The sloping control panel of a bench stirrer needs a face that can be wiped with water or ethanol and seals the display window's edges. The panel is a cylinder of 350 mm radius, curved from front to back. With x from the centreline and s up the slope from a line 1 mm above the knobs' centres, there is room for 150 mm of width, from s −26.4 to 75. A window 104 × 20 mm lies just underneath, centred at x 11, s 33, and is held down by this part. Two round knob bases, 35 mm across, stand through it at x −20 and 42, s −1. The yearly need is 15,000.

A self-adhesive polyester film does it: it stands ethanol, covers the joint round the window and needs only a steel-rule die. At 0.5 mm thick, bending it to a 350 mm radius strains the surface by 0.25 / 350 = 0.07%, so it has little wish to lift again.

The sheet is 148 mm wide and runs from s −26 to 62 at its corners, with the rear edge drawn in by an arc of 7.5 mm. Corners are rounded by 2.5 mm, since a sharp one is where peeling starts.

The window opening is 100 × 16 mm, which laps the window by 2 mm on every side and seals it. The knob holes are 35.6 mm, 0.3 mm clear of the bases all round. The narrowest web, in front of the knobs, is 7.2 mm, wide enough to handle and lay straight.

CAD program (CadQuery, mm):

```python
"""Overlay."""

import cadquery as cq

HALF_W = 79
PANEL_R = 350
PANEL_X, KNOB_PITCH, KNOB_S = 11, 62, -1
OVERLAY_W, OVERLAY_S, OVERLAY_DIP, FILM = 148, (-26, 62), 7.5, 0.5
WINDOW = (100, 16)
WINDOW_S = 33
COLLAR_D = 35
KNOBS = [(PANEL_X + side * KNOB_PITCH / 2, KNOB_S) for side in (-1, 1)]


def overlay_outline():
    x, low, high = OVERLAY_W / 2, OVERLAY_S[0], OVERLAY_S[1]
    return (
        cq.Workplane("XY")
        .moveTo(-x, high)
        .lineTo(-x, low)
        .lineTo(x, low)
        .lineTo(x, high)
        .threePointArc((0, high - OVERLAY_DIP), (-x, high))
        .close()
        .extrude(20, both=True)
        .edges("|Z")
        .fillet(2.5)
    )


def window_outline():
    return (
        cq.Workplane("XY")
        .center(PANEL_X, WINDOW_S)
        .rect(*WINDOW)
        .extrude(20, both=True)
        .edges("|Z")
        .fillet(0.6)
    )


def overlay_blank():
    collars = (
        cq.Workplane("XY")
        .pushPoints(KNOBS)
        .circle(COLLAR_D / 2 + 0.3)
        .extrude(20, both=True)
    )
    return overlay_outline().cut(window_outline()).cut(collars)


outline = overlay_blank()
top = 0
bottom = FILM

result = (
    cq.Workplane("YZ")
    .center(0, -PANEL_R)
    .circle(PANEL_R - top)
    .circle(PANEL_R - bottom)
    .extrude(HALF_W, both=True)
    .intersect(outline)
)
```
